A cargo door in an aircraft's port side needs something to shut against and something for its latch to hold. Forty a year.

Datum: the latch's axis where it leaves the door's outer face. Distances run aft and inboard. The door's skin is 1.3 mm thick and turns inboard by about 5° going aft. The latch is a quarter-turn type whose cam turns parallel to the skin, 20 mm behind the outer face; when shut it lies level at the datum's height and reaches 55 mm aft. The door's aft edge is 65 mm aft. The only structure near is a cross frame, 5 mm thick, whose forward face is 130 mm aft. It has two 4.5 mm holes, 65 and 95 mm inboard, at the datum's height.

In flight, suction pulls the door outward with about 1.1 kN at the latch. The door's opening must stay as clear as possible.

One flat piece can be both stop and keeper. It is 8 mm aluminium 6061-T6 cut from plate, lying level at the latch's height, so its outline does all the work.

From a 50 mm wide foot on the frame it reaches 100 mm forward and ends in a finger about 18 mm thick. The finger's outer edge follows the inside of the door's skin, which shuts against it. The cam turns in behind its inner edge. Only this finger enters the doorway.

The foot is held by two M4 threads, 14 mm deep in the plate's edge, so there is no bracket. Under suction the cam tilts and bears on the finger's tip, 100 mm from the frame, and the inboard screw pulls 1.1 × 100 / 40 = 2.8 kN, within what an M4 bears. The narrowest place is the finger's root, about 14.8 mm across and 38 mm from the load. Bending there is 1,100 × 38 / 292 = 143 MPa, about half the alloy's yield.

The root's inner corner is rounded to a 10 mm radius, which clears the cam by over 5 mm. Left sharp, it would narrow the root to 12.6 mm and raise bending to 1,100 × 39.5 / 212 = 205 MPa, about three quarters of the yield, and a load that returns every flight could start a crack there.

The part in CadQuery (millimetres):

```python
"""Door striker.

In the finished part x runs aft and y inboard from the door's hinge axis, and z up from the plate's underside.
The brief's datum, on the latch's axis, lies at x 1320, y -40.3, z 4.4.
"""

import math
import cadquery as cq

POD_SKIN = 1.3
BOND = 0.1
NACELLE_R = 132
POD_END, POD_PUSHER_Z = 7700, 1412
POD = [
    (2125, 14, 840, 854, 868, 2, 2), (2135, 75, 775, 862, 935, 2, 2), (2175, 165, 685, 890, 1010, 2.1, 2.1), (2300, 325, 550, 940, 1185, 2.3, 2.2), (2600, 482, 420, 1014, 1430, 2.7, 2.5),
    (3100, 590, 338, 1100, 1707, 2.7, 2.5), (3700, 672, 326, 1147, 1920, 2.7, 2.5), (4400, 715, 352, 1170, 2016, 2.7, 2.5), (5100, 703, 421, 1195, 1990, 2.7, 2.5),
    (5800, 616, 585, 1246, 1910, 2.7, 2.5), (6500, 456, 823, 1314, 1815, 2.4, 2.3), (7100, 296, 1052, 1370, 1695, 2.1, 2.1),
    (POD_END, NACELLE_R, POD_PUSHER_Z - NACELLE_R, POD_PUSHER_Z, POD_PUSHER_Z + NACELLE_R, 2, 2),
]
DOOR_X = (3870, 5300)


def along(rows, at):
    """The row at a place between two rows, on curves that pass through all rows and never overshoot them."""
    k = min(max(sum(r[0] <= at for r in rows) - 1, 0), len(rows) - 2)
    a, b = rows[k], rows[k + 1]
    h = b[0] - a[0]
    t = (at - a[0]) / h

    def slope(j, i):
        near = rows[max(j - 1, 0):j + 2]
        rates = [((q[i] - p[i]) / (q[0] - p[0]), q[0] - p[0]) for p, q in zip(near, near[1:])]
        (p, hp), (q, hq) = rates[0], rates[-1]
        return 3 * (hp + hq) / ((2 * hq + hp) / p + (hq + 2 * hp) / q) if p * q > 0 else 0

    return (at, *((1 + 2 * t) * (1 - t) ** 2 * a[i] + t * (1 - t) ** 2 * h * slope(k, i) + t * t * (3 - 2 * t) * b[i] + t * t * (t - 1) * h * slope(k + 1, i) for i in range(1, len(a))))


def thirds(rule, start, end):
    return [rule(start + (end - start) * k / 3) for k in range(4)]


def on_span(span, t):
    """The point at t on the Bezier curve with these control points."""
    while len(span) > 1:
        span = [tuple(p + (q - p) * t for p, q in zip(a, b)) for a, b in zip(span, span[1:])]
    return span[0]


def through(points):
    """Control points of the cubic through four evenly spaced points."""
    weights = ((6, 0, 0, 0), (-5, 18, -9, 2), (2, -9, 18, -5), (0, 0, 0, 6))
    return [tuple(sum(w * v for w, v in zip(row, values)) / 6 for values in zip(*points)) for row in weights]


def crossing(rule, low, high):
    """Where a rising or falling rule passes zero."""
    above = rule(low) > 0
    for _ in range(45):
        middle = (low + high) / 2
        low, high = (middle, high) if (rule(middle) > 0) == above else (low, middle)
    return middle


def quadrant(half, mid, end, fullness):
    """From the keel or crown to the widest line; a fullness of 2 gives an ellipse."""
    handle = (2 ** (-1 / fullness) - 0.5) * 8 / 3
    return [(0, end), (handle * half, end), (half, mid + handle * (end - mid)), (half, mid)]


def ring(rows, x, wall=0):
    """One side of a hull's section at x, moved in by a wall; x across and y up."""
    now, ahead = along(rows, x), along(rows, x + 0.1)
    inward = [wall * math.hypot(1, (b - a) / 0.1) for a, b in zip(now, ahead)]
    lower = quadrant(now[1] - inward[1], now[3], now[2] + inward[2], now[5])
    upper = quadrant(now[1] - inward[1], now[3], now[4] - inward[4], now[6])[::-1]
    return [lower, upper]


def hull_net(rows, start, end, wall):
    """Control points of a hull's patches between two rows."""
    return [[through(track) for track in zip(*spans)] for spans in zip(*thirds(lambda at: ring(rows, at, wall), start, end))]


def hull_section(rows, x, wall=0):
    """The section of a hull at any x."""
    k = min(sum(r[0] <= x for r in rows), len(rows) - 1)
    start, end = rows[k - 1][0], rows[k][0]
    return [[on_span(track, (x - start) / (end - start)) for track in patch] for patch in hull_net(rows, start, end, wall)]


def half_width(rows, x, z, wall=0):
    lower, upper = hull_section(rows, x, wall)
    span = upper if z > upper[0][1] else lower
    return on_span(span, crossing(lambda t: on_span(span, t)[1] - z, 0, 1))[0]


LATCH_X = 5235


def latch_plane():
    z = along(POD, LATCH_X)[3]
    point = lambda x: cq.Vector(x, -half_width(POD, x, z), z)
    aft = (point(LATCH_X + 1) - point(LATCH_X - 1)).normalized()
    return cq.Plane(origin=point(LATCH_X), xDir=aft, normal=aft.cross(cq.Vector(0, 0, 1)))


GEAR_WEB = 5  # thickness of the rear cargo frame, which carries the striker
POD_FRAMES = {"rear cargo": 5370}
DOOR_AXIS = (3915, -655)
DOOR_PLATE = 8
STRIKER_FOOT = (-640, -590)


def foot_screws(foot):
    return foot[0] + 10, foot[1] - 10


LATCH_REACH = 20
ROOT_R = 10  # in the inner corner of the finger's root, clear of the cam's end


def door_line(x, z):
    """A point 0.1 mm inside the door's skin, from the door's hinge axis, for a plate that lies level from z up."""
    return x - DOOR_AXIS[0], -min(half_width(POD, x, z + dz, POD_SKIN + BOND) for dz in (0, DOOR_PLATE)) - DOOR_AXIS[1]


def striker_z():
    return round(latch_plane().origin.z) - DOOR_PLATE / 2


STRIKER_ROOT = POD_FRAMES["rear cargo"] - GEAR_WEB - DOOR_AXIS[0]

# M4 tapped holes in the foot
SCREW_D = 4
PITCH = 0.7
THREAD_DEPTH = 14


def tapped_hole(y):
    """A blind tapped hole that runs forward from the striker's foot."""
    r = SCREW_D / 2
    core = r - PITCH / 2
    drill_depth = THREAD_DEPTH + 3 * PITCH
    return (
        cq.Workplane("XY", origin=(STRIKER_ROOT, y, DOOR_PLATE / 2))
        .polyline([
            (0, 0), (0, r), (-THREAD_DEPTH, r), (-THREAD_DEPTH, core),
            (-drill_depth, core), (-drill_depth - 0.6 * core, 0),
        ])
        .close()
        .revolve(360, (0, 0, 0), (1, 0, 0))
    )


def make_striker():
    """The door shuts against its finger, and the latch's cam turns in behind it."""
    latch = latch_plane()
    keeper = [(p.x - DOOR_AXIS[0], p.y - DOOR_AXIS[1]) for p in (latch.toWorldCoords((x, 0, 0.1 - LATCH_REACH)) for x in (68, 32))]
    stop = [door_line(x, striker_z()) for x in (LATCH_X + 32, DOOR_X[1] - 3)]
    foot = [(STRIKER_ROOT, y - DOOR_AXIS[1]) for y in STRIKER_FOOT]
    striker = (
        cq.Workplane("XY")
        .polyline([*foot, (keeper[0][0] + 20, foot[1][1]), *keeper, *stop])
        .close()
        .extrude(DOOR_PLATE)
        .edges(cq.selectors.NearestToPointSelector((*keeper[0], DOOR_PLATE / 2)))
        .fillet(ROOT_R)
    )
    for y in foot_screws(STRIKER_FOOT):
        striker = striker.cut(tapped_hole(y - DOOR_AXIS[1]))
    return striker


result = make_striker()
```
